This panel is the floor and digging edge of a toy excavator's bucket, which scoops up to 20 g of rice or paper scraps. Taking the lip as datum, the two 2.5 mm thick side plates' inner faces are at ±27.5 mm from the centreline, with slots 9.25 × 2.75 mm centred 23 mm back, and they must be held on by this panel yet come off with a screwdriver. A 2.5 mm thick back panel rises behind it at 63° to the floor's line; the two mid-planes meet 49.5 mm from the lip. A year's production takes 20,000.

At 0.2 N of payload the floor needs hardly any strength, so its joints decide its shape. It is a plain rectangle of 2.5 mm plywood, cut by laser, 55 mm wide and 48.6 mm deep.

The depth comes from the back panel. Two square-cut plates that meet at this angle would collide if both ran to the crossing of their mid-planes. The floor therefore stops 0.9 mm short of it, which leaves a gap far smaller than a grain of rice and avoids a bevelled edge.

One 9 mm tab on each side enters the side plate. A 1.3 mm slit in it takes a 2 mm screw, whose head pulls the side plate against the floor's edge. The lip stays square, as the laser leaves it.

The model, in CadQuery:

```python
"""Bucket floor, drawn flat from z = 0 to SHEET.

x = 0 is the centreline and y = 0 the middle of the tabs, so the lip lies at y = -23.
LIP, HEEL, BELLY and BUCKET_FLOOR_TAB are places in the bucket's side view, measured from its hinge.
"""

from math import atan2, degrees, radians, tan
import cadquery as cq

SHEET = 2.5  # basswood model plywood
PLAY = 0.25  # a slot over its tab
TAB = 9
TAB_SHORT = 0.3  # a tab ends under the face, so that the screw's head clamps the slotted plate
LEAD_IN = 0.4
SLIT_W, SLIT_DEPTH = 1.3, 5.7  # the screw bites in the slit's cheeks
BUCKET_HALF = 27.5
LIP = cq.Vector(-78, 1.25)
HEEL = cq.Vector(-28.5, 1.25)
BELLY = cq.Vector(-18, 22)
BUCKET_FLOOR_TAB = -55


def heading(a, b):
    return degrees(atan2((b - a).y, (b - a).x))


LOWER_ANGLE = heading(HEEL, BELLY)


def side_tabs(half):
    """Tabs on both edges of a plate that lies across the machine."""
    high, low = half + SHEET - TAB_SHORT, TAB / 2
    tab = (
        cq.Workplane("XY")
        .polyline([
            (half, -low),
            (high - LEAD_IN, -low),
            (high, LEAD_IN - low),
            (high, low - LEAD_IN),
            (high - LEAD_IN, low),
            (half, low),
        ])
        .close()
        .extrude(SHEET)
    )
    return tab.mirror("YZ", union=True)


def side_slits(half):
    return (
        cq.Workplane("XY")
        .pushPoints([(half + SHEET, 0), (-half - SHEET, 0)])
        .slot2D(2 * SLIT_DEPTH, SLIT_W)
        .extrude(SHEET)
    )


def band(half, low, high):
    return (
        cq.Workplane("XY")
        .center(0, (low + high) / 2)
        .rect(2 * half, high - low)
        .extrude(SHEET)
    )


def short_of(turn):
    """Two square-cut panels that meet with that turn stop this far before their mid-planes cross."""
    return SHEET / 2 * tan(radians(turn / 2)) + PLAY / 2


panel = (
    band(BUCKET_HALF, LIP.x - BUCKET_FLOOR_TAB, HEEL.x - BUCKET_FLOOR_TAB - short_of(LOWER_ANGLE))
    .union(side_tabs(BUCKET_HALF))
    .cut(side_slits(BUCKET_HALF))
)

result = panel
```
